Side blade for the smallest shirts on a folding machine: a flat leaf that turns 170° about one edge and lays up to 0.3 kg of cloth over. One left and one right, 300 a year. Operators change them by hand.

Datum: hinge axis, at the blade's middle; y toward the free edge.
- Two hinges, at x −159 and +261 on one side of the machine, +159 and −261 on the other. Their seats for the blade lie 6 below the axis.
- Each has four studs, at ±41 from its middle, y 22 and 104: neck 4.5, 2.4 long, head 8. The blade slides 18 mm toward the hinge to lock.
- A spring tongue, 7 wide, then rises behind an edge at y 39 and needs free space up to y 65.
- Screw heads, 8 wide, stand at each hinge's middle up to y 27.
- The bed to cover runs from x −340 to +338; the next blade starts at 346.
- The opposite hinge axis is 150 away.
- Out of use, the blade lies in the cabinet on two upright pegs, 82 apart and 9.2 across the corners, which pass through it.

The blade is swung fast, so it should be light. It is 2 mm aluminium 5052, laser-cut and powder coated, about 0.43 kg. It reaches 145 mm from the axis, 5 mm short of the opposite hinge. Its 686 mm of length covers the bed and leaves 3 mm to the next blade.

The hinges are placed differently on the two sides. I cut four fixing patterns, at ±159 and ±261, so one blade fits both. Each pattern has slots 5.1 mm wide. The outer pair starts in 12 mm holes for the stud heads, and the inner pair is open at the root edge. A 10 mm slot from y 39 to 65 takes the catch, and a notch 14 mm wide clears the screw heads. There are shallow reliefs beside the hinges.

Round holes of 12.5 mm pierce the middle and the outer row. Two in the middle, four pitches of 20.5 mm apart, go over the cabinet's pegs. The sheet round the fixing patterns is left solid, so no hole weakens a keyhole.

CAD program (FreeCAD, mm):

```python
"""Small side blade."""

import FreeCAD as App
import Part
from FreeCAD import Vector

SIDE_PATTERNS = (-261, -159, 159, 261)
BLADE_T, BLADE_ROOT, BLADE_R, FLAT_Z = 2, 8, 8, -6
SMALL_SIDE_BLADE = (686, 145)
SMALL_SIDE_GRID = (32, 5)
HOLE_D, HOLE_PITCH, FIRST_ROW = 12.5, 20.5, 38  # the blades' edges are brushed round before painting; they are drawn square
STUD_X = 41
STUD_YS = (22, 104)
KEYHOLE_D, KEYHOLE_SLIDE, STUD_SLOT = 12, 18, 5.1
NOTCH_W, NOTCH_Y = 14, 28  # round the screw heads at the hinge's middle
RELIEF_X, RELIEF_W, RELIEF_DEPTH = 55, 13, 3  # in the root edge, beside each hinge
CATCH_SLOT, CATCH_SLOT_W = (39, 65), 10


def rounded_plate(x0, x1, y0, y1, r):
    """A plate of the blade's thickness with its four corners rounded."""
    box = Part.makeBox(x1 - x0, y1 - y0, BLADE_T, Vector(x0, y0, FLAT_Z))
    return box.makeFillet(r, [e for e in box.Edges if e.BoundBox.ZLength > BLADE_T / 2])


def disc(x, y, d):
    return Part.makeCylinder(d / 2, BLADE_T, Vector(x, y, FLAT_Z))


def stud_slot(x, y):
    """A slot along y whose upper end is centred at (x, y)."""
    r = STUD_SLOT / 2
    low = y - KEYHOLE_SLIDE
    a, b = Vector(x + r, low, FLAT_Z), Vector(x + r, y, FLAT_Z)
    c, d = Vector(x - r, y, FLAT_Z), Vector(x - r, low, FLAT_Z)
    outline = Part.Wire([
        Part.LineSegment(a, b).toShape(),
        Part.Arc(b, Vector(x, y + r, FLAT_Z), c).toShape(),
        Part.LineSegment(c, d).toShape(),
        Part.Arc(d, Vector(x, low - r, FLAT_Z), a).toShape(),
    ])
    return Part.Face(outline).extrude(Vector(0, 0, BLADE_T))


def solid(i, j):
    """Whether the hole at column i, row j is left out."""
    return j < 4 and not 11 <= i <= 20


width, reach = SMALL_SIDE_BLADE
columns, rows = SMALL_SIDE_GRID
side = rounded_plate(-width / 2, width / 2, BLADE_ROOT, reach, BLADE_R)

side = side.cut([
    disc((i - (columns - 1) / 2) * HOLE_PITCH, FIRST_ROW + j * HOLE_PITCH, HOLE_D)
    for i in range(columns) for j in range(rows) if not solid(i, j)
])

studs = [x + s * STUD_X for x in SIDE_PATTERNS for s in (-1, 1)]
side = side.cut([stud_slot(x, y) for x in studs for y in STUD_YS])
side = side.cut([disc(x, STUD_YS[1] - KEYHOLE_SLIDE, KEYHOLE_D) for x in studs])

side = side.cut([
    rounded_plate(x - NOTCH_W / 2, x + NOTCH_W / 2, -NOTCH_Y, NOTCH_Y, 3)
    for x in SIDE_PATTERNS
])

# the two reliefs between neighbouring hinges run into one
relief_y = BLADE_ROOT + RELIEF_DEPTH
reliefs = []
for left, right in (SIDE_PATTERNS[:2], SIDE_PATTERNS[2:]):
    for x0, x1 in (
        (left - RELIEF_X, left - RELIEF_X),
        (right - RELIEF_X, left + RELIEF_X),
        (right + RELIEF_X, right + RELIEF_X),
    ):
        reliefs.append(rounded_plate(x0 - RELIEF_W / 2, x1 + RELIEF_W / 2, -relief_y, relief_y, 1.5))
side = side.cut(reliefs)

side = side.cut([
    rounded_plate(x - CATCH_SLOT_W / 2, x + CATCH_SLOT_W / 2, CATCH_SLOT[0], CATCH_SLOT[1], 1.5)
    for x in SIDE_PATTERNS
])

result = side.removeSplitter()
Part.show(result)
```
